Four of these hold the top plate of a racing quadcopter 30 mm above its main plate; we need 800 a year.

Datum is the lower end, on the post's axis. An M3 screw enters 5.5 mm from below and another 6 mm from above. The main plate has only a 3.3 mm radius of material round the screw, so stay inside that. Printed holders with 5.9 mm slit bores are pushed down over the upper end. They are meant to spring open by 0.1 mm and need about 7 mm of length to grip.

In a nose crash, take 50 N sideways at the upper end, with both ends held square. It flies outdoors and lands in damp grass. Mass matters, and nobody should have to look which way up it goes.

The holders' 5.9 mm bores and 0.1 mm of spring set the end diameter at 6 mm. I turn the post from 6061-T6 bar and anodise it black against the damp.

Only the ends need the full diameter. After 7.5 mm the post tapers to a 4.5 mm waist, which saves about 0.5 g. The weakest place is where the waist begins over the 2.5 mm drilling. There 50 N at 6.5 mm from mid-height gives 325 N mm and about 40 MPa, far below the alloy's yield.

Each end is tapped M3 for 8 mm and drilled to 9.5 mm, so the longer screw still has 2 mm of thread in hand. Both ends are alike, so the post fits either way up. The 0.3 mm outer chamfers help the holders to start.

The model, in FreeCAD:

```python
"""Post."""

from math import radians, tan
import FreeCAD as App
import Part
from FreeCAD import Vector

POST_L = 30
POST_D, POST_WAIST_D = 6, 4.5
POST_END_L, POST_TAPER_L = 7.5, 1
POST_CHAMFER = 0.3
M3 = 3
M3_CORE = 2.5
POST_THREAD_L, POST_DRILL_L = 8, 9.5
DRILL_POINT = 118

point = M3_CORE / 2 / tan(radians(DRILL_POINT / 2))
profile = [
    (0, POST_L / 2),
    (0, POST_DRILL_L + point),
    (M3_CORE / 2, POST_DRILL_L),
    (M3_CORE / 2, POST_THREAD_L),
    (M3 / 2, POST_THREAD_L),
    (M3 / 2, POST_CHAMFER),
    (M3 / 2 + POST_CHAMFER, 0),
    (POST_D / 2 - POST_CHAMFER, 0),
    (POST_D / 2, POST_CHAMFER),
    (POST_D / 2, POST_END_L),
    (POST_WAIST_D / 2, POST_END_L + POST_TAPER_L),
    (POST_WAIST_D / 2, POST_L / 2),
]
points = [Vector(x, 0, z) for x, z in profile]
face = Part.Face(Part.makePolygon(points + points[:1]))
half = face.revolve(Vector(0, 0, 0), Vector(0, 0, 1), 360)
post = half.fuse(half.mirror(Vector(0, 0, POST_L / 2), Vector(0, 0, 1)))

result = post
Part.show(result)
```
